A sliding door leaf hangs on two supports on its frame, and each must raise or lower its end of the leaf. Datum: the axis of the M6 hole tapped in the frame, in mm.

- Held by an M6 x 16 hexagon bolt on a toothed washer 11 across.
- Carries a steel plate 5 thick that lies against the frame. The plate's notch is 12.3 wide and rests on the support from above.
- Adjustment: 1.5 up or down, by spanner, without taking the leaf off.
- Tightening the bolt must also clamp the plate to the frame.
- Load: up to 390 N down, or 145 N up.
- Nothing beyond 16 from the axis, where a rail begins.
- Indoors, protected against rust.
- Four for each door, 1,000 doors a year.

A bush with its bore off centre turns a spanner's movement into height. The bore is 6.2, set 1.5 from the centre of a 12 mm barrel, which leaves at least 1.1 of wall at the thinnest point. At that throw the load can only try to turn the bush with 390 x 1.5 = 585 N mm, about 0.6 N m, which the tightened bolt holds.

The head is a hexagon 17 across flats and 3 thick, left from the bar, so no flats have to be milled. It has room for the toothed washer even though the bolt sits off centre. The barrel is 4.5 long against a 5 mm plate, so the head bears on the plate and clamps it. A relief 1 long under the head keeps the plate's edge out of the corner.

At 4,000 a year it is turned from free-cutting steel 11SMnPb30, drilled in a jig, tumbled and zinc plated.

CAD program (CadQuery, mm):

```python
"""Eccentric. Hexagon bush with its bore off centre: a spanner turns it to raise or lower one end of the plate, and its bolt locks it.

The origin is on the barrel's axis, at the underside of the head, and z points away from the frame.
The brief's datum, the axis of the tapped M6 hole, is the bore's axis, at x = 1.5.
"""

import math

import cadquery as cq

PLATE = 5
ECCENTRIC_D = 12
ECCENTRIC_L = PLATE - 0.5
ECCENTRIC_FLATS = 17
ECCENTRIC_T = 3
ECCENTRIC_BORE, ECCENTRIC_RELIEF, ECCENTRIC_CHAMFER, THROW = 6.2, (11.4, 1), 0.3, 1.5

eccentric = (
    cq.Workplane("XY")
    .polygon(6, ECCENTRIC_FLATS / math.cos(math.pi / 6))
    .extrude(ECCENTRIC_T)
)
relief = cq.Workplane("XY").circle(ECCENTRIC_RELIEF[0] / 2).extrude(-ECCENTRIC_RELIEF[1])
boss = (
    cq.Workplane("XY", origin=(0, 0, -ECCENTRIC_L))
    .circle(ECCENTRIC_D / 2)
    .extrude(ECCENTRIC_L - ECCENTRIC_RELIEF[1])
    .faces("<Z")
    .edges()
    .chamfer(ECCENTRIC_CHAMFER)
)
bore = (
    cq.Workplane("XY", origin=(THROW, 0, -ECCENTRIC_L))
    .circle(ECCENTRIC_BORE / 2)
    .extrude(ECCENTRIC_L + ECCENTRIC_T)
)

result = eccentric.union(relief).union(boss).cut(bore)
```
